A white side cover closes the left of a serving robot's base, from behind the drive wheel up to the foot of a leaning upright. Distances run outward from the centre plane, fore and aft from the wheel's axle, and up from the floor: the wheel is 173 mm in diameter, with its outer face at 218.5 mm, and its suspension lets it move 6 mm up and down; the base plate's underside is 36 mm up, with M4 threads 162 mm out at 101 mm ahead and 91 mm behind; a cast bracket offers a face 229 mm out, 121 mm ahead and 274 mm up, with a hole for a 3.5 mm tapping screw from inboard; and a grommet of 8 mm bore sits 245 mm out, 120 mm behind and 160 mm up. Two casters, 142 mm out at 172 mm ahead and 156 mm behind, need a radius of 56 mm round their upright axes to swing. A bonded light 8 mm wide and 4.3 mm thick follows the rear and top edges, flush with the cover, and nothing may pass 250 mm. Chairs and shoes strike it; 2,000 a year.

No screw should show on a white face, so every fixing is moulded on the inside: two slotted tabs under the plate, a boss for the screw from inboard, and a peg for the grommet. The peg is 8.2 mm, slightly over the grommet's bore, so it holds without rattling.

The cover is injection moulded in ABS. Its skin is 3 mm thick, with a rim turned in to 6 mm along the front, rear and top that stiffens these edges against kicks. The lower side curves under the base with a radius of 100 mm.

The wheel passes through that curve. The opening widens upward, from about 160 mm at the cover's lower edge to 173 mm at a height of 47 mm, because the wheel does too: its chord there is 2 × √(86.5² − 39.5²) = 154 mm, and 160 mm when the wheel hangs 6 mm lower.

A ledge outside the rear and top edges carries the light 4.3 mm below the surface, with a slot for its lead. Boss and peg are cored, to avoid sink marks on the face. The boss's wall is still 2.6 mm where it meets the skin, against a usual limit of about 60% of 3 mm, or 1.8 mm. On the full skin it would show: the largest circle that fits into the junction would measure 3 + 2.6² / (4 × 3) = 3.6 mm. So the skin has a recess 0.9 mm deep on its inside, round the boss's foot, and the boss's core runs down to the recess's floor. That leaves 2.1 mm of skin there, and a circle of 2.1 + 2.6² / (4 × 2.1) = 2.9 mm, so the junction is no thicker than the skin around it.

The model, in build123d:

```python
"""Left fairing."""

import math
from functools import cache
from build123d import *

HALF_WIDTH = 250
CLEARANCE = 33
WALL, SEAM, DRAFT = 3, 0.4, 1
FREE = {3: 3.4, 3.5: 3.9, 4: 4.5, 4.8: 5.5, 5: 5.5, 6: 6.6, 10: 10.5}  # clearance holes, ISO 273
PILOT = {3.5: 2.8, 4.8: 3.8}  # cored holes for tapping screws
GROMMET_BORE = 8
GROMMET_LIP = 2
SIDES = (1, -1)  # right, left
DOWN = (0, 0, -1)
RIGHT = (1, 0, 0)
LEFT = (-1, 0, 0)
AHEAD = (0, 1, 0)
LEAN, FRAME_Y = 15, 195
FOOT_SEAM = 308
POST_HALF = 36
CELL_IN = 224
FRAME = Pos(0, FRAME_Y, 0) * Rot(LEAN, 0, 0)
FOOT = FRAME * Pos(0, 0, FOOT_SEAM)
TAB_WIDTH, TAB_TIP = 22, 8
BILGE_R, BILGE_Z, FAIRING_DEPTH, FAIRING_IN = 100, 124, 6, 186
FAIRING_REAR, FAIRING_TOP, FAIRING_SLOPE = -150, 194, 3.5
FAIRING_CORNER, FAIRING_SWEEP = 42, 42
LIGHT_WIDTH, LIGHT_END, LEDGE_END, LIGHT_SEAT, LIGHT_LEAD_Y = 8, 36, 98, 245.7, -100
STRIP = (2.7, 1.2)
DIFFUSER_WALL = 2.2
WHEEL_ARCH = (62, 97, 61)  # half length on the floor and at its top, height
FAIRING_TABS, FAIRING_BOSS = [(162, 101), (162, -91)], -24
BOSS_RECESS = (12, 0.9)  # round the boss's foot: diameter of its floor, depth
STAY_Y = -120
STAY_PEG_Z = 160
ARM_X = 142
CASTER_D = 63
CASTER_ROOM = 56
CASTER_YS = (172, -156)
CASTERS = [(s * ARM_X, y) for y in CASTER_YS for s in SIDES]
CONNECTOR_WEB = 5


def tan(angle):
    return math.tan(math.radians(angle))


def rounded(points):
    """A polygon of (x, y) or (x, y, corner radius), counter-clockwise."""
    with BuildSketch() as outline:
        Polygon(*[p[:2] for p in points], align=None)
        for x, y, r in (p for p in points if len(p) == 3):
            fillet(outline.vertices().sort_by_distance((x, y, 0))[0], r)
    return outline.face()


def lofted(faces, ruled=False):
    return Solid.make_loft([f.outer_wire() for f in faces], ruled)


def peg(at, way, d, length, draft=0):
    """A round boss, pin or hole that widens along its way by the draft."""
    plane = Plane(origin=at, z_dir=way)
    return Solid.make_cone(d / 2, d / 2 + length * tan(draft), length, plane) if draft else Solid.make_cylinder(d / 2, length, plane)


def frame_y(depth, z):
    return FRAME_Y + depth / math.cos(math.radians(LEAN)) - z * tan(LEAN)


def fairing_top(y):
    return FAIRING_TOP + (y - FAIRING_REAR) * tan(FAIRING_SLOPE)


def light_outline(grow):
    """The rear and top edge of a fairing, which the light follows, run on ahead."""
    rear = FAIRING_REAR - grow
    return rounded([(rear, BILGE_Z), (300, BILGE_Z - 10), (300, fairing_top(300) + grow), (rear, fairing_top(rear) + grow, FAIRING_CORNER + grow)])


def light_band(inner, outer, x0, x1, short=0, end=LIGHT_END, draft=0):
    with BuildPart() as band:
        with BuildSketch(Plane.YZ.offset(x0)):
            add(light_outline(outer))
            add(light_outline(inner), mode=Mode.SUBTRACT)
            with Locations((end - short, BILGE_Z + 1 + short)):
                Rectangle(300, 200, align=(Align.MAX, Align.MIN), mode=Mode.INTERSECT)
        extrude(amount=x1 - x0, taper=draft)
    return band.part


def fairing_outline(grow):
    """A fairing seen from the side: a low panel that sweeps up into the upright."""
    front, rear = [(FRAME * Pos(0, s * (POST_HALF + grow), FOOT_SEAM - SEAM + grow)).position for s in (1, -1)]
    knee = fairing_top(frame_y(-POST_HALF, FAIRING_TOP)) + grow
    return rounded([(FAIRING_REAR - grow, 0), (frame_y(POST_HALF + grow, 0), 0), (front.Y, front.Z), (rear.Y, rear.Z),
                    (frame_y(-POST_HALF - grow, knee), knee, FAIRING_SWEEP - grow), (FAIRING_REAR - grow, FAIRING_TOP + grow, FAIRING_CORNER + grow)])


def fairing_prism(x0, grow0, x1, grow1):
    return lofted([Plane.YZ.offset(x) * fairing_outline(g) for x, g in ((x0, grow0), (x1, grow1))], ruled=True)


def bilge_section(y, depth):
    low, half = BILGE_Z - BILGE_R + depth, HALF_WIDTH - depth
    return Plane.XZ.offset(-y) * rounded([(0, low), (half, low, BILGE_R - depth), (half, 400), (0, 400)])


def flank(depth):
    """All that lies deeper than this under the right side and its round bilge."""
    return Solid.extrude(bilge_section(-300, depth), (0, 600, 0))


def caster_rooms():
    """The circles that the casters swing in."""
    return [peg((x, y, CASTER_D), DOWN, 2 * CASTER_ROOM - 1, CASTER_D, DRAFT) for x, y in CASTERS]


def fork_tab(at, heading, length):
    """A moulded tab whose open slot takes a screw; its root lies that far along the heading."""
    tip, root = [(x - TAB_TIP) * tan(0.55) for x in (-TAB_TIP - 1, length + 1)]
    with BuildPart() as tab:
        with BuildSketch():
            add(rounded([(-TAB_TIP, -TAB_WIDTH / 2, 3), (length, -TAB_WIDTH / 2 - 2), (length, TAB_WIDTH / 2 + 2), (-TAB_TIP, TAB_WIDTH / 2, 3)]))
            SlotCenterPoint((-10, 0), (0, 0), FREE[4], mode=Mode.SUBTRACT)
        extrude(amount=2 * WALL, both=True)
        with BuildSketch(Plane.XZ):  # draft on both faces
            Polygon((-TAB_TIP - 1, -tip), (length + 1, -root), (length + 1, WALL + root), (-TAB_TIP - 1, WALL + tip), align=None)
        extrude(amount=TAB_WIDTH, both=True, mode=Mode.INTERSECT)
    return Pos(*at) * Rot(0, 0, heading) * tab.part


STAY_FACE = HALF_WIDTH - WALL - GROMMET_LIP


def fairing_blank(wall=0):
    return fairing_prism(FAIRING_IN - wall, 0.6 - wall, HALF_WIDTH + 1, -0.5 - wall)


def light_lead(side=1):
    return (side * LIGHT_SEAT, LIGHT_LEAD_Y, fairing_top(LIGHT_LEAD_Y) + DIFFUSER_WALL + STRIP[1] / 2)


@cache
def make_right_fairing():
    seat, (low, high, top) = CELL_IN + CONNECTOR_WEB, WHEEL_ARCH
    with BuildPart() as fairing:
        add(fairing_blank() & flank(0))
        add(flank(FAIRING_DEPTH), mode=Mode.SUBTRACT)
        add(fairing_blank(WALL) & flank(WALL), mode=Mode.SUBTRACT)
        with BuildSketch(Plane.YZ.offset(FAIRING_IN - 1)):
            add(rounded([(-low, 0), (low, 0), (high, top, 14), (-high, top, 14)]))
        extrude(amount=60, taper=DRAFT, mode=Mode.SUBTRACT)
        add(caster_rooms(), mode=Mode.SUBTRACT)
        add(light_band(-2, LIGHT_WIDTH, HALF_WIDTH - FAIRING_DEPTH, LIGHT_SEAT, end=LEDGE_END).cut(fairing_blank(WALL / 2)))  # ledge for the light, run on into the sweep
        with BuildSketch(Plane(light_lead(), x_dir=AHEAD, z_dir=LEFT)):
            SlotOverall(10, 4)
        extrude(amount=WALL, mode=Mode.SUBTRACT)
        add([fork_tab((x, y, CLEARANCE), 0, 45) & flank(1) for x, y in FAIRING_TABS])
        floor = HALF_WIDTH - WALL + BOSS_RECESS[1]
        add(FOOT * peg((floor, 0, FAIRING_BOSS), LEFT, BOSS_RECESS[0], WALL, 45), mode=Mode.SUBTRACT)  # thins the skin, so that the boss leaves no sink mark
        add(FOOT * peg((seat, 0, FAIRING_BOSS), RIGHT, 7.4, HALF_WIDTH - 2 - seat, 0.5))
        add(FOOT * peg((floor, 0, FAIRING_BOSS), LEFT, PILOT[3.5] - 0.3, HALF_WIDTH - seat, 0.5), mode=Mode.SUBTRACT)
        add(peg((STAY_FACE - 7, STAY_Y, STAY_PEG_Z), RIGHT, GROMMET_BORE + 0.2, 10, DRAFT))  # plugs into the grommet
        add(peg((HALF_WIDTH - WALL, STAY_Y, STAY_PEG_Z), LEFT, GROMMET_BORE - 3.2, 10, DRAFT), mode=Mode.SUBTRACT)
    return fairing.part


part = make_right_fairing()

with BuildPart() as other:
    add(part)
    mirror(about=Plane.YZ, mode=Mode.REPLACE)

result = other.part
```
